A robot holds a catering pan between its two hands. One part links pan and hands. Datum: midway between the hands' screw holes, level with the upper faces of their slits.

- Hands: holes for M6 screws 278 mm to each side, in level slits 4.5 mm high. Each hand reaches 36 mm inwards of its hole. An arm tube, 32 mm in diameter, ends inside it, 12 mm behind the hole.
- Pan: underside 42.5 mm below the datum, floor 412 mm wide, walls leaning out 15°. Its rim reaches 230 mm to each side, with its lower edge 2.5 mm above the datum.
- Pan's studs: M4 with 5.5 mm flanges, pointing down, 165 mm to each side, 106 mm ahead and 134 mm behind.
- Load: 10 kg in the pan, which weighs 1.2 kg.
- Used beside food, splashed and wiped daily.
- Yearly need: 300.

The pan hangs between the hands, so a strip of sheet runs down from one slit, under the pan and up to the other. It is 4 mm stainless 304, which fits the 4.5 mm slits and needs no paint near food.

The risers slope at 76°, close to the pan's own walls, and pass them by about 3 mm. The ears then turn outwards below the rim. They narrow to 20 mm inside the hands, which clears the arm tubes' ends by 2 mm.

Two rails, tapering from 56 to 24 mm, reach out to the studs. Their 6 mm holes leave 0.25 mm all round the studs' flanges for welding errors.

Between the rails the strip is cut to 30 mm. Taken as simply supported, it sees 55 N x 113 mm = 6.2 N m, or 78 MPa, well below the yield of about 200. Clamped, the ears may take 5 N m, or 140 MPa beside their screw holes.

The model, in CadQuery:

```python
"""Tray carrier. Z = 0 is the middle of the ears' thickness, 2 mm below the datum; -Y is ahead."""

import math
import cadquery as cq

ENDS = (-1, 1)  # front, rear
CLEAR = {3: 3.4, 4: 4.5, 5: 5.5, 6: 6.6, 8: 9}  # clearance holes, ISO 273
BEND_R = {2: 2, 3: 4, 4: 4}  # inside radius for each sheet thickness
ARM_X, SHOULDER_Y = 278, 74
UPPER_ARM, ARM_DROOP, FOREARM = 222, 18, 193  # shoulder to elbow, its slope, elbow to wrist
TUBE_D = 32
EAR_AT = 62
TRAY_Y = -378
CARRIER_T, CARRIER_KNEE, CARRIER_DROP, CARRIER_SLOPE = 4, 222, 42.5, 76
CARRIER_W, CARRIER_TIP, CARRIER_WAIST = 56, 20, 30
STUD_GRID = (330, 240)
STUD_HOLE = 6
ELBOW_Y = SHOULDER_Y - UPPER_ARM * math.cos(math.radians(ARM_DROOP))
WRIST_Y = ELBOW_Y - FOREARM
CARRIER_Y = WRIST_Y - EAR_AT


def corners(w, h, x=0, y=0):
    return [(x + i * w / 2, y + j * h / 2) for j in (-1, 1) for i in (-1, 1)]


STUDS = corners(*STUD_GRID, 0, TRAY_Y)

heel = CARRIER_KNEE - CARRIER_DROP / math.tan(math.radians(CARRIER_SLOPE))
tip = ARM_X + CARRIER_TIP / 2
t = CARRIER_T / 2
miter = t * math.tan(math.radians(CARRIER_SLOPE / 2))
over = [(tip, t), (CARRIER_KNEE - miter, t), (heel - miter, t - CARRIER_DROP)]
under = [(tip, -t), (CARRIER_KNEE + miter, -t), (heel + miter, -t - CARRIER_DROP)]
outline = [
    *over,
    *[(-x, z) for x, z in reversed(over)],
    *[(-x, z) for x, z in under],
    *reversed(under),
]


def inside_bend(e):
    c = e.Center()
    return abs(c.x) < ARM_X and -CARRIER_DROP < c.z < 0


def outside_bend(e):
    c = e.Center()
    return abs(c.x) < ARM_X and not -CARRIER_DROP < c.z < 0


carrier = (
    cq.Workplane("XZ", origin=(0, CARRIER_W / 2, 0))
    .polyline(outline)
    .close()
    .extrude(CARRIER_W)
    .edges("|Y")
    .filter(inside_bend)
    .fillet(BEND_R[CARRIER_T])
    .edges("|Y")
    .filter(outside_bend)
    .fillet(BEND_R[CARRIER_T] + CARRIER_T)
)

# two tapered rails, out to the pan's studs
front, back = (TRAY_Y - CARRIER_Y + e * (STUD_GRID[1] / 2 + 12) for e in ENDS)
side = [(12, front), (CARRIER_W / 2, -CARRIER_W / 2), (CARRIER_W / 2, CARRIER_W / 2), (12, back)]
rail = (
    cq.Workplane("XY", origin=(0, 0, -CARRIER_DROP - CARRIER_T / 2))
    .polyline([*side, *[(-x, y) for x, y in reversed(side)]])
    .close()
    .extrude(CARRIER_T)
    .edges("|Z")
    .filter(lambda e: abs(e.Center().y) > CARRIER_W)
    .fillet(10)
)
for i in (-1, 1):
    carrier = carrier.union(rail.translate((i * STUD_GRID[0] / 2, 0, 0)))

low = cq.Workplane("XY", origin=(0, 0, -CARRIER_DROP - CARRIER_T))
stud_holes = (
    low.pushPoints([(x, y - CARRIER_Y) for x, y in STUDS])
    .circle(STUD_HOLE / 2)
    .extrude(2 * CARRIER_T)
)

# between the rails a narrower strip is strong enough
waist = (
    low.pushPoints([(0, e * (CARRIER_WAIST + CARRIER_W) / 2) for e in ENDS])
    .rect(STUD_GRID[0] - CARRIER_W - 20, CARRIER_W)
    .extrude(2 * CARRIER_T)
    .edges("|Z")
    .fillet(12)
)

# the ears narrow to pass the forearms' ends
high = cq.Workplane("XY", origin=(0, 0, -CARRIER_T))
ears = (
    high.rarray(2 * ARM_X, CARRIER_TIP + CARRIER_W, 2, 2)
    .rect(TUBE_D + 6, CARRIER_W)
    .extrude(2 * CARRIER_T)
    .edges("|Z")
    .fillet(2)
)
ear_holes = (
    high.pushPoints([(-ARM_X, 0), (ARM_X, 0)])
    .circle(CLEAR[6] / 2)
    .extrude(2 * CARRIER_T)
)

result = carrier.cut(stud_holes).cut(waist).cut(ears).cut(ear_holes)
```
